A glass vial, 28 x 95 mm, stands in this part, which warms it evenly and keeps room light off the sensors. Datum: the vial's underside, bearings around its axis.
- Holder: a seat with lands for 32 mm outside, 20 mm deep; M2 screws pull at 0°, 5 and 15 mm up.
- Heaters, 1.8 W each, at 0° and 180°, with M2 screws 36.8 mm up.
- Infrared lamp, 900 nm, at 270° and sensors at 180° and 45°, all 12 mm up, with 5 mm lenses just outside.
- A drain 6 mm wide leaves the seat's floor at 270°.
- A deck lies 44 mm up; between there and 70 mm a rubber collar grips an outside of 32 mm.
- The vial's cap begins 87 mm up.
- 20 N sideways at the top. Wet, up to 50 °C.
- 640 a year.

Even heat from two small heaters calls for a good conductor. Stock 6061 tube, 32 x 1.5 mm, has 144 mm² of section. With 1.8 W flowing each way over about 43 mm, the ends lie roughly 1.8 x 0.043 / (2 x 167 x 0.000144) = 1.6 K below the middle. Its 29 mm bore leaves the vial 0.5 mm all round.

The tube is faced and parted off at 86 mm, 1 mm below the cap, then drilled and tapped in one jig. The M2 threads sit straight in the wall, nearly four turns each. For 20 N at the top the upper holding screw needs about 103 N, which they bear.

Three 5.5 mm windows admit lamp and sensors. A fourth hole of that size, centred 2.1 mm up, breaks out at the foot as the drain's arch, so one drill does all four. Black anodising absorbs visible room light and resists spilled medium. It doesn't stop infrared, neither the lamp's own reflections nor daylight that enters under the cap: at 900 nm the usual dyed black reflects strongly. Each pair of sensors must therefore be calibrated in its own tube, with clear medium and cultures of known density, before its readings are used. From every reading, one taken just before with the lamp off must be subtracted, which removes the daylight. The mouth is chamfered 0.4 mm to lead the glass in.

CAD program (FreeCAD, mm):

```python
"""Tube."""

import math

import FreeCAD as App
import Part
from FreeCAD import Vector

SHIELD_H = 78
BASE_T = 8
FAN_T = 20
SPACER_T = 2
SPACERS = 2
HOLDER_H = 25
HOLDER_FLOOR = 2
LOCK_ANGLE = 0
LOCK_RISES = (5, 15)
OPTIC_RISE = 12
OPTIC_WINDOW = 5.5
LED_ANGLE = 270
OPTIC_ANGLES = [LED_ANGLE, LED_ANGLE - 90, LED_ANGLE + 135 - 360]
TUBE_D, TUBE_OUT, TUBE_BREAK = 32, 42, 0.4
TUBE_BORE = 29  # drawn tube 32 x 1.5
WEEP_ANGLE = 270
WEEP_RISE = 2.1
HEATER_EYE = 8.2
HEATER_LIFT = 4
HEATER_ANGLES = (0, 180)
TUBE_TAP = 2
PCB = 1.6
FAN_Z = BASE_T
SPACER_Z = FAN_Z + FAN_T
HOLDER_Z = SPACER_Z + SPACERS * SPACER_T
VIAL_Z = HOLDER_Z + HOLDER_FLOOR
BOARD_Z = HOLDER_Z + HOLDER_H
HEATER_Z = BOARD_Z + PCB + HEATER_LIFT
TUBE_L = SHIELD_H + TUBE_OUT - VIAL_Z
TUBE_WINDOWS = [*((angle, OPTIC_RISE) for angle in OPTIC_ANGLES), (WEEP_ANGLE, WEEP_RISE)]
TUBE_TAPS = [*((angle, HEATER_Z + HEATER_EYE - VIAL_Z) for angle in HEATER_ANGLES), *((LOCK_ANGLE, z) for z in LOCK_RISES)]


def radial(angle, r, z, d, depth):
    """A round cutter of diameter d that runs inward from radius r at that angle and height."""
    a = math.radians(angle)
    out = Vector(math.cos(a), math.sin(a), 0)
    return Part.makeCylinder(d / 2, depth, out * r + Vector(0, 0, z), out * -1)


tube = Part.makeCylinder(TUBE_D / 2, TUBE_L)
tube = tube.cut(Part.makeCylinder(TUBE_BORE / 2, TUBE_L))
mouth = [e for e in tube.Edges if abs(e.CenterOfMass.z - TUBE_L) < 0.01]
foot = [e for e in tube.Edges if abs(e.CenterOfMass.z) < 0.01]
tube = tube.makeChamfer(TUBE_BREAK, [*mouth, max(foot, key=lambda e: e.Length)])
for angle, z in TUBE_WINDOWS:
    tube = tube.cut(radial(angle, TUBE_D / 2, z, OPTIC_WINDOW, TUBE_D / 4))
for angle, z in TUBE_TAPS:
    tube = tube.cut(radial(angle, TUBE_D / 2, z, TUBE_TAP, TUBE_D / 4))

result = tube
Part.show(result)
```
